- Two of these join the front and back plates of a gauge movement and set the distance between them.
- Both plates are 1 mm thick, with 2.1 mm holes for the pillars.
- Two shafts run between the plates. Their shoulders are 7.4 mm apart and need 0.2 mm of end play.
- One pillar anchors a phosphor bronze hairspring: its end is hooked to an inside diameter of 3.5 mm and soldered on.
- The other is the overload stop. At 115% of full scale the edge of the gear sector's spoke arrives 1.75 mm from the pillar's axis and must be halted there.
- In normal use the loads are tiny: 0.06 N mm from the hairspring and 0.21 N from the link.
- The plates are never taken apart again.
- Glycol, -10 to 50 °C.
- 40,000 a year, all alike.

Both positions can use the same piece, since the hairspring's hook and the spoke's stop both ask for a body 3.5 mm across. The body is 7.6 mm long: 7.4 mm between the shaft shoulders plus 0.2 mm of end play.

At each end a 2 mm peg passes through the 1 mm plate and is staked over it into a head 3 mm across and 0.5 mm high. That suits a joint that is never opened, and needs no screws. The step from 3.5 to 2 mm leaves a shoulder that seats squarely round the 2.1 mm hole.

These are simple steps without undercuts before staking, so the pillar is cold headed from a slug, which wastes no metal at 40,000 a year. Brass C260 is ductile enough for both heading and staking, and it takes the solder that holds the hairspring.

The model, in CadQuery:

```python
"""Pillar. As staked over both plates."""

import cadquery as cq

PLATE_T = 1
PILLAR_D = 3.5
PILLAR_L = 7.6
PEG_D = 2
STAKE_H = 0.5

result = (
    cq.Workplane("XY")
    .circle(1.5 * PEG_D / 2).extrude(STAKE_H)
    .faces(">Z").workplane().circle(PEG_D / 2).extrude(PLATE_T)
    .faces(">Z").workplane().circle(PILLAR_D / 2).extrude(PILLAR_L)
    .faces(">Z").workplane().circle(PEG_D / 2).extrude(PLATE_T)
    .faces(">Z").workplane().circle(1.5 * PEG_D / 2).extrude(STAKE_H)
    .faces("<Z or >Z").edges().chamfer(0.2)
)
```
